Where a horizontal bar meets an upright plate in a pupil-built robot frame, this piece joins the two at a right angle. From the outer corner, the bar's underside lies on the top face, with two M3 holes 8 mm inboard; the plate lies on the side face, with two M3 holes 11 mm down; each pair is 20 mm apart and both sheets are 2 mm thick. The screws have to stay put while pupils turn only the nuts outside. It carries a bending moment of 0.28 N m, its angle has to hold within half a degree because it sets the lean of a mopping pad, and it may take up 25 mm inboard, 25 mm down and 40 mm of width. The yearly need is 1,000, for use above wet floors.

The screws can stay put if the piece itself is threaded: they are run tight from inside and then stand as studs. That favours steel, since 1.5 mm of sheet gives only three turns of M3 thread and pupils will tighten the nuts again and again.

The angle is 30 mm wide, with a 15 mm top and a 16 mm side. Across a row of two holes, 24 mm of metal is left. Its section modulus is 24 x 1.5² / 6 = 9 mm³, so 0.28 N m gives 31 MPa, far below yield.

It is laser-cut and bent to an inside radius of 1.5 mm. The four holes are drilled and tapped after bending, in a jig that locates on the outer faces, so the bend's length error doesn't shift them. Cleats are gauged in pairs for their angle, then zinc plated against the damp.

The part in FreeCAD (millimetres):

```python
"""Cleat. The origin is the outer corner; the angle joins the upright bolts to the sideways ones, and is tapped for all four."""

import FreeCAD as App
import Part
from FreeCAD import Vector

SHEET = 2  # aluminium of crossbar and brackets, and their inside bend radius
CORNER_R = 2
BOLT_PITCH = 20  # the kit's hole grid
BOLT_X = 52
LEG_X = 62  # outer face of a bracket's upright leg
SIDE_BOLT_DROP = 11  # below the crossbar's underside
CLEAT_T, CLEAT_W, CLEAT_TOP, CLEAT_SIDE = 1.5, 30, 15, 16
M3 = 3
CLEAT_X = LEG_X - SHEET


def edges_at(shape, point):
    return [e for e in shape.Edges if e.CenterOfMass.distanceToPoint(point) < 0.01]


section = [(0, 0), (-CLEAT_TOP, 0), (-CLEAT_TOP, -CLEAT_T), (-CLEAT_T, -CLEAT_T), (-CLEAT_T, -CLEAT_SIDE), (0, -CLEAT_SIDE), (0, 0)]
wire = Part.makePolygon([Vector(x, -CLEAT_W / 2, z) for x, z in section])
cleat = Part.Face(wire).extrude(Vector(0, CLEAT_W, 0))

# inside and outside of the bend
cleat = cleat.makeFillet(CLEAT_T, edges_at(cleat, Vector(-CLEAT_T, 0, -CLEAT_T)))
cleat = cleat.makeFillet(2 * CLEAT_T, edges_at(cleat, Vector(0, 0, 0)))

# free corners of both legs
corners = [
    Vector(x, y, z)
    for x, z in ((-CLEAT_TOP, -CLEAT_T / 2), (-CLEAT_T / 2, -CLEAT_SIDE))
    for y in (-CLEAT_W / 2, CLEAT_W / 2)
]
cleat = cleat.makeFillet(CORNER_R, [e for p in corners for e in edges_at(cleat, p)])

holes = []
for y in (-BOLT_PITCH / 2, BOLT_PITCH / 2):
    holes.append(Part.makeCylinder(M3 / 2, 3 * CLEAT_T, Vector(BOLT_X - CLEAT_X, y, -2 * CLEAT_T), Vector(0, 0, 1)))
    holes.append(Part.makeCylinder(M3 / 2, 3 * CLEAT_T, Vector(-2 * CLEAT_T, y, -SIDE_BOLT_DROP), Vector(1, 0, 0)))

result = cleat.cut(holes)
Part.show(result)
```
